Between a robot's forearm tube and its first wrist joint we need a connection that service staff can undo. It sees about 40 N m of bending and 20 N m of twist.

Datum: the joint's face, z = 0, Z into the tube.
- Joint: 72 mm across, bore 52 mm. Six M3 threads, 7 mm deep, on radius 31.5 mm, every 60° from 42.5°. A 3 mm dowel points inward at 0°, 3 mm below the face, with its tip at radius 22 mm. It only sets the angle, and the face must seat fully.
- Tube: 72 mm outside, 65 mm bore, end at z = 4.5. Six countersunk M3 holes at z = 9.25, every 60° from 12.5°.
- A wire bundle 4.2 mm thick, with its crimped ends, passes through the middle.

The outside shows and should run flush from joint to tube. 1,500 a year.

All its fits are round and share one axis, so it is turned from 6061, then drilled and milled. A pilot 51.9 mm across and 6 mm deep centres it in the joint. A 4.5 mm flange, 72 mm across, runs flush with both neighbours. A spigot reaches on to z = 20 and fits the tube's bore with 0.02 mm all round.

Screws instead of glue keep it removable. Six radial M3 screws on a 32.5 mm radius see about 2 × 40 / (6 × 0.0325) = 410 N each from bending, which they stand easily. The 38 mm bore leaves a 13.5 mm wall, enough for threads 8.5 mm deep, and passes the wires freely.

The screws into the joint lie under the spigot's edge. Six 6 mm pockets cut through it sink their heads and leave 2.7 mm to clamp. The radial threads sit midway between them. The screws into the joint need button heads, 1.65 mm high, because the tube's end covers them at z = 4.5. The 3 mm head of an ordinary socket screw would hold the tube 1.2 mm off the flange. The dowel enters a slot open to the pilot's end, so it can't hold the face off its seat.

CAD program (CadQuery, mm):

```python
"""Wrist spigot."""

import cadquery as cq

FIT = 0.02  # off the spigot's radius in the tube, and onto the width of the dowel's slot
FACE_FIT = 0.05
BAND_W = 7.5
LEAD = 0.5  # lead-in chamfer
PITCH = 0.5
CLEAR = 3.4
SINK = 6

branch_r = 36
dowel, dowel_length = 3, 12
# module face: pilot and screw ring
bolt_r, bolts, bolt_phase = 31.5, 6, 42.5
pilot_r, pilot = 26, 6

dowel_floor, slot_w, slot_depth = branch_r - 2 - dowel_length, dowel + FIT, pilot - 1
FORE_R = 36
FORE_SEAT_R = 32.5
WRIST_SPIGOT_L = 20
WRIST_FLANGE = 4.5
WRIST_HEAD = 2.7
BAND_LAND = 1
WRIST_SCREW_Z, WRIST_SCREW_ANGLES = BAND_LAND + BAND_W / 2, [bolt_phase + 30 + 60 * k for k in range(6)]

bore = pilot_r - 7
pilot_face_r = pilot_r - FACE_FIT
seat_r = FORE_SEAT_R - FIT

# Half section about Z
spigot = (
    cq.Workplane("XZ")
    .polyline([
        (bore, 1 - pilot), (bore + 1, -pilot),
        (pilot_face_r - LEAD, -pilot), (pilot_face_r, LEAD - pilot),
        (pilot_face_r, 0), (FORE_R, 0), (FORE_R, WRIST_FLANGE), (seat_r, WRIST_FLANGE),
        (seat_r, WRIST_SPIGOT_L - LEAD), (seat_r - LEAD, WRIST_SPIGOT_L),
        (bore + 1, WRIST_SPIGOT_L), (bore, WRIST_SPIGOT_L - 1),
    ])
    .close()
    .revolve(360, (0, 0), (0, 1))
)

# Flange screws, with their heads sunk from the tube's end
spigot = (
    spigot.copyWorkplane(cq.Workplane("XY", origin=(0, 0, WRIST_SPIGOT_L)))
    .polarArray(bolt_r, bolt_phase, 360, bolts)
    .cboreHole(CLEAR, SINK, WRIST_SPIGOT_L - WRIST_HEAD)
)

# Blind thread, drilled two pitches deeper
size, depth = 3, 8.5
screw = cq.Workplane("YZ", origin=(FORE_SEAT_R, 0, WRIST_FLANGE + WRIST_SCREW_Z))
tap = (
    screw.workplane(offset=0.5).circle(size / 2).extrude(-(depth + 0.5))
    .union(screw.circle((size - PITCH) / 2).extrude(-(depth + 2 * PITCH)))
)
for angle in WRIST_SCREW_ANGLES:
    spigot = spigot.cut(tap.rotate((0, 0, 0), (0, 0, 1), angle))

# Open to the pilot's end, so that the dowel only clocks it and the screwed faces seat
dowel_slot = (
    cq.Workplane("XY", origin=(pilot_r, 0, -pilot))
    .slot2D(2 * (pilot_r - dowel_floor) + slot_w, slot_w)
    .extrude(slot_depth)
)
spigot = spigot.cut(dowel_slot)

result = spigot
```
